- Closes the open end of a hollow rubber strip on a cart's bumper, and covers the sharp corner of the steel behind it.
- Datum: the steel bumper's front face. The strip stands 6 mm in front of it, is 14.2 mm high, and has 4 mm radii at its two front corners.
- Strip and steel both end 212 mm from the cart's middle; the cart's sides are at 215 mm, and nothing may stand out further.
- The bumper's end is closed by flat steel, flush with the strip's end.
- The cart's body begins 20 mm behind the datum, and the bumper moves 5 mm toward it.
- It brushes against legs, boxes and door frames. 2,400 a year.

Only 3 mm is left between the strip's end and the cart's side, and the outline is flat. That suits a piece die-cut from 3 mm EPDM sheet; a mould would add nothing. The same rubber as a bumper strip is soft at the corner and stands up to wear and cleaning.

The front follows the strip's outline: 14.2 mm high with two 4 mm radii, so no edge catches. The hollow strip offers little surface for glue, so the cap runs back 9 mm over the closed steel end, which gives about 9 × 14 mm of bonded face. It is 15 mm long in all.

It can't run back much further. With the bumper pushed in by 5 mm, 20 - 5 - 9 = 6 mm remains to the body.

The model, in build123d:

```python
"""Strip cap. Closes the strip and covers the channel's corner."""

from build123d import *

BUMPER_H = 14.2
STRIP_T = 6
STRIP_R = 4
STRIP_CAP_T = 3
STRIP_CAP_L = 15


def outline(*corners):
    """A sketch through (x, y) or (x, y, radius)."""
    with BuildSketch() as sketch:
        Polygon(*[c[:2] for c in corners], align=None)
        for x, y, radius in (c for c in corners if len(c) == 3):
            fillet(sketch.vertices().sort_by_distance((x, y, 0))[0], radius)
    return sketch.sketch


def strip_section(back=0.0, inset=0.0):
    """The rubber's outline, with its nose toward +x; x = 0 lies on the steel."""
    half, nose = BUMPER_H / 2 - inset, STRIP_T - inset
    return outline((back + inset, -half), (nose, -half, STRIP_R - inset), (nose, half, STRIP_R - inset), (back + inset, half))


with BuildPart() as cap:
    with BuildSketch():
        add(strip_section(STRIP_T - STRIP_CAP_L))
    extrude(amount=STRIP_CAP_T)

result = cap.part
```
